- Upper surface of a drone's tail panel, ahead of its hinged control surface. There is a left and a right panel.
- The panel is 471.6 mm long between its end fittings, with a constant chord of 205 mm and a symmetrical section 23.6 mm thick.
- Measured ahead of the trailing edge: the hinge axis lies at 57.4 mm, and the control surface's nose is an arc of 5.7 mm radius about it.
- The lower skin meets this one at the leading edge. A web, centred 68.7 mm ahead of the trailing edge, joins both at the rear.
- Three ribs are bonded inside, and a 10 mm tongue at each end.
- All service openings are in the lower skin.
- Air load on a panel: about 25 N. Sun and rain.
- 300 a year; weight this far aft costs balance.

With a symmetrical section, a constant chord and no openings, the same skin fits left and right once it is slid along to its panel. One mould therefore makes all 300.

It is ABS, formed in a female mould so that the good surface is outside, and painted against the sun. The wall is only 0.75 mm, since 25 N is spread over a panel that ribs, web and end tongues support, and every gram sits far behind the wing.

The skin runs from the leading edge to 62 mm ahead of the trailing edge, 143 mm in all. The rear edge thus lies 4.5 mm ahead of the hinge axis and reaches over the control surface's round nose, which narrows the gap between them.

It stops 0.09 mm above the mid-plane, half of the glue line to the lower skin. The shape is a shallow tray, about 12 mm deep, so the sheet thins little in forming.

The part in CadQuery (millimetres):

```python
"""Tail upper skin."""

import math
import cadquery as cq

THIN_SKIN = 0.75  # tail and control surfaces, whose panels are narrow
BOND = 0.18  # glue line; skins are bonded in their moulds, with an elastic glue
SEAM = BOND / 2
EDGE, FLANK = 0.6, 0.62  # half thickness of a trailing edge; share of the chord behind which the flanks are flat
FLAP_GAP = 0.8
TAIL_CHORD = 205
FLANK_SLOPE = 0.089  # slope of the rear flank
FLAP_START, FLAP_END = 36, 506  # span of the control surface
FLAP_SHARE = 0.28  # hinge's share of the chord
FLAP_COVE = 0.8  # nose radii from hinge to panel


def foil_point(t, wall=0.0):
    """(y, z) on the upper side of a section; t runs from the nose to the trailing edge."""

    def outside(t):
        u = min(t * t / FLANK, 1)
        rise = math.copysign(math.sqrt(u), t) * (3 - u) / 2
        return TAIL_CHORD * (t * t - 1), (FLANK_SLOPE * (1 - t * t) * TAIL_CHORD + EDGE) * rise

    (y0, z0), (y1, z1) = outside(t - 1e-4), outside(t + 1e-4)
    length = math.hypot(y1 - y0, z1 - z0)
    y, z = outside(t)
    return y + (z1 - z0) / length * wall, z - (y1 - y0) / length * wall


def foil_body(x0, x1, wall=0.0):
    """The upper half of a panel, cut off ahead of the trailing edge if it is the hollow."""
    tail = (2 * (wall - EDGE) + 0.3) / (2 * FLANK_SLOPE) if wall > 0 else 0
    end = math.sqrt(1 - tail / TAIL_CHORD)
    steps = [(k / 20) ** 1.2 for k in range(21)]
    points = [foil_point(end * s, wall) for s in steps]
    return (
        cq.Workplane("YZ", origin=(x0, 0, 0))
        .spline(points, parameters=steps)
        .lineTo(points[-1][0], 0)
        .close()
        .extrude(x1 - x0)
    )


TAIL_X = (FLAP_START - FLAP_GAP, FLAP_END + FLAP_GAP)
back = FLAP_SHARE * TAIL_CHORD  # width behind the hinge
nose = (FLANK_SLOPE * back + EDGE) / math.hypot(1, FLANK_SLOPE)  # radius of the control surface's nose
TAIL_CUT = back + FLAP_COVE * nose

# the room above the seam and ahead of the control surface
room = (
    cq.Workplane("XY")
    .box(TAIL_X[1] - TAIL_X[0] + 2, TAIL_CHORD + 1 - TAIL_CUT, 20, centered=False)
    .translate((TAIL_X[0] - 1, -TAIL_CHORD - 1, SEAM))
)

result = (
    foil_body(*TAIL_X)
    .cut(foil_body(TAIL_X[0] - 1, TAIL_X[1] + 1, THIN_SKIN))
    .intersect(room)
)
```
